Design the block that houses seven rotary valve spools of a model excavator. Oil: 3 MPa, 0.8 l/min. One per machine, 100 a year.

Datum: the middle of its footprint on the deck, x toward the servos, y along the row, z up.
- Spools lie along x at z 13. Each is 7.99 mm thick, and 5.97 mm beyond x −11. Ring seals sit at x 15.5 and −16, a shoulder at x 18.1 and a clip at x −18.1. Necks at x −11, 0 and 11 pass return, pressure and return. Slots in opposite pairs serve two work ports, at x ±5.5. When a spool is shut, a 1 mm hole across it stands upright at each of them.
- One 12.2 mm wide servo drives each spool, in line.
- All hoses leave upward, on M5 fittings.
- M2.5 screws come through the deck at (−15.6, −32.5) and (15.6, 32.5). Four more hold the servo plate, at y ±48.25, z 4 and 22.

Free length: 110 mm. Servos are weak, so spools must turn easily.

Most of the work is accurate drilling, so I mill the block from C360 brass: 36 × 102 × 26 mm. Servo width sets the pitch. At 13 mm, neighbours clear by 0.8 mm and 5 mm of brass stays between bores.

Each bore is 8 mm from the servo side to x −13.6, then 6 mm right through. The thinner tip seal therefore passes the cross holes without touching them. Cones lead both seals in.

Three 4.2 mm galleries run the full length through the spools' necks, with M5 plugs at both ends. Oil moves in them at 13.3 cm³/s / 13.9 mm² = 1 m/s. Their fittings stand between two sections, at y 32.5.

Each 2 mm work port is drilled on across its bore into a blind twin. Without that, 3 MPa on one side would press the spool with 3 × 3.1 = 9 N. The price of such small ports is about 4 m/s, over a short length.

CAD program (CadQuery, mm):

```python
"""Left valve block. Its footprint, z 0 in the brief, lies at z 112 here. Pressure runs along the middle gallery, the return along the outer two, through the necks of the spools.

Each port on top is drilled on across its bore into a blind twin, so that the oil presses the spool from both sides alike."""

import cadquery as cq

PITCH = {1.6: 0.35, 2: 0.4, 2.5: 0.45, 3: 0.5, 4: 0.7, 5: 0.8, 6: 1, 8: 1.25}  # ISO 261


def row(count, pitch, middle=0):
    return [middle + (k - (count - 1) / 2) * pitch for k in range(count)]


def drill(body, face, points, d, depth):
    return body.copyWorkplane(face).pushPoints(points).circle(d / 2).cutBlind(-depth)


def tap(body, face, points, d, depth):
    """A blind thread, and the core hole that runs on below it."""
    body = drill(body, face, points, d, depth)
    return drill(body, face, points, d - PITCH[d], depth + 2 * PITCH[d])


DECK_Z, DECK_THICK = 108, 4
DECK_TOP = DECK_Z + DECK_THICK
VALVE_HALF = 18
VALVE_HIGH = 26
SPOOL = 8
SPOOL_Z = 125
SECTION = 13
SECTIONS = ("cab", "spare", "long arm 1", "long arm 2", "width", "left travel", "boom")
VALVE_END = 5.5
GALLERY = 4.2
GALLERY_X = row(3, 11)
WORK_PORT_X = row(2, 11)
WORK_PORT = 2
SPOOL_TIP, SPOOL_STEP = 6, -13.6  # the far end is thinner, so that its seal passes the cross holes untouched

sections = len(SECTIONS)
valve_length = sections * SECTION + 2 * VALVE_END
half, top, ys = valve_length / 2, DECK_TOP + VALVE_HIGH, row(sections, SECTION)

# The pump's port and the two to the tank stand on top, between the two inmost sections.
feed_y = (sections - 2) * SECTION / 2
valve_feet = list(zip(row(2, (sections - 2) * SECTION), row(2, 2 * VALVE_HALF - 4.8)))  # y, x
stand_offs = [(y, z) for y in row(2, valve_length - VALVE_END) for z in row(2, 18, SPOOL_Z)]

# the faces drilled into, each looking outwards
side = cq.Workplane("YZ", origin=(VALVE_HALF, 0, 0))
front = cq.Workplane("XZ", origin=(0, -half, 0))
back = cq.Workplane("ZX", origin=(0, half, 0))
upper = cq.Workplane("XY", origin=(0, 0, top))
under = cq.Workplane("YX", origin=(0, 0, DECK_TOP))

valve = cq.Workplane("XY", origin=(0, 0, DECK_TOP)).box(
    2 * VALVE_HALF, valve_length, VALVE_HIGH, centered=(True, True, False)
)

spools = [(y, SPOOL_Z) for y in ys]
valve = drill(valve, side, spools, SPOOL, VALVE_HALF - SPOOL_STEP)
valve = drill(valve, side, spools, SPOOL_TIP, 2 * VALVE_HALF)
for x, d, to, depth in (
    (VALVE_HALF, SPOOL + 1.2, SPOOL, 0.6),
    (SPOOL_STEP, SPOOL - 0.2, SPOOL_TIP, 0.54),
):  # cones lead the seals in
    cone = cq.Solid.makeCone(d / 2, to / 2, depth, cq.Vector(0, 0, 0), cq.Vector(0, 0, -1))
    valve = valve.cut(
        cq.Workplane("YZ", origin=(x, 0, 0))
        .pushPoints(spools)
        .eachpoint(lambda loc: cone.moved(loc), True)
    )

valve = drill(valve, front, [(x, SPOOL_Z) for x in GALLERY_X], GALLERY, 2 * half)
valve = drill(valve, front, [(x, SPOOL_Z) for x in GALLERY_X], 5, 5.3)
valve = drill(valve, back, [(SPOOL_Z, x) for x in GALLERY_X], 5, 5.3)

ports = [(x, y) for x in WORK_PORT_X for y in ys]
feeds = [(x, feed_y) for x in GALLERY_X]
valve = tap(valve, upper, ports + feeds, 5, 5.3)
valve = drill(valve, upper, ports, WORK_PORT, top - SPOOL_Z + SPOOL / 2 + 1)
valve = drill(valve, upper, feeds, 3, top - SPOOL_Z)

valve = tap(valve, under, valve_feet, 2.5, 5)
valve = tap(valve, side, stand_offs, 2.5, 5)

result = valve
```
